- Free-running rear wheel of an indoor toy car, in full view from the side.
- The axle's centre is 15 mm above the floor. The wheel arch has a radius of 16.5 mm.
- Axle: 2 mm steel wire, 71 mm long, knurled to 2.1 mm over its last 6 mm. It turns with both wheels.
- From the car's centre line: the chassis post that holds the axle ends at 27.7 mm, the axle at 35.5 mm. The tread should run from about 30 to 38 mm.
- The axle needs 0.5 to 1 mm of end play in all, without a gauge at the press.
- Loads: 0.7 N running, about 18 N when a child leans on the driver, and a 90 N pull outward.
- 400,000 a year, from moulds that open straight.

The wheel is 30 mm across and 8 mm wide, moulded in PP. PP is tough enough to stretch over the knurl without cracking.

The end play comes from the moulding. The 1.95 mm bore is blind, and the axle's end meets its floor 35.5 mm from the centre line. The hub's inner face then stands at 28.15 mm, about 0.4 mm clear of the post, so two wheels give 0.8 mm. The closed end also hides the wire and covers its point.

The hub grips the axle over some 7 mm, all that stands out beyond the post's clearance. Whether that holds a 90 N pull must be tested.

Rim and web are 1.5 mm thick, so the wheel cools evenly and stays round. Five swept windows leave spokes near the outer face, where they are seen. They go straight through, so core and cavity simply meet in them.

CAD program (FreeCAD, mm):

```python
"""Rear wheel. Pressed on until the axle meets the bore's floor; its hub then stands clear of the chassis's post.

The axle lies on z, which points outward; z = 0 is the tread's inner edge, 29.6 mm from the car's centre line.
"""

import FreeCAD as App
import Part
from FreeCAD import Vector

WALL = 1.5
LEAD_IN = 0.3
PRESS_D = 1.95
REAR_R = 15
REAR_Y = 29.6
REAR_W = 8
REAR_AXLE_L = 71
POST_Y = 27


def turned(*corners):
    """A body of revolution about z, from the (radius, z) corners of its section."""
    points = [Vector(r, 0, z) for r, z in corners]
    section = Part.Face(Part.makePolygon(points + points[:1]))
    return section.revolve(Vector(0, 0, 0), Vector(0, 0, 1), 360)


def bore(d, mouth, end, lead=LEAD_IN):
    """A cored hole with a lead-in at its mouth, where it is d across."""
    return turned((0, mouth), (d / 2 + lead, mouth), (d / 2, mouth + lead), (d / 2, end), (0, end))


def arc(*points):
    return Part.Arc(*[Vector(x, y, 0) for x, y in points]).toShape()


hub = POST_Y + 1.15 - REAR_Y
wheel = turned(
    (0, hub),
    (2.6, hub),
    (2.7, REAR_W - 2.3),
    (REAR_R - 3.6, REAR_W - 2.3),
    (REAR_R - 2.9, REAR_W - WALL),
    (REAR_R - 0.15 - WALL, REAR_W - WALL),
    (REAR_R - WALL, 0),
    (REAR_R, 0),
    (REAR_R - 0.1, REAR_W - 1),
    (REAR_R - 1, REAR_W),
    (REAR_R - 3.4, REAR_W),
    (REAR_R - 4.1, REAR_W - 0.8),
    (3.2, REAR_W - 0.8),
    (2.6, REAR_W - 0.2),
    (0, REAR_W - 0.2),
)

# five swept spokes
outline = Part.Wire([
    arc((4.2, 0.6), (7.6, 0.9), (10.1, 2.9)),
    arc((10.1, 2.9), (7.9, 6.9), (4, 9.7)),
    arc((4, 9.7), (4.2, 6), (3.1, 2.9)),
    Part.makeLine(Vector(3.1, 2.9, 0), Vector(4.2, 0.6, 0)),
])
window = Part.Face(outline).extrude(Vector(0, 0, REAR_W))
for i in range(5):
    wheel = wheel.cut(window.rotated(Vector(0, 0, 0), Vector(0, 0, 1), i * 72))

wheel = wheel.cut(bore(PRESS_D, hub, REAR_AXLE_L / 2 - REAR_Y))

result = wheel
Part.show(result)
```
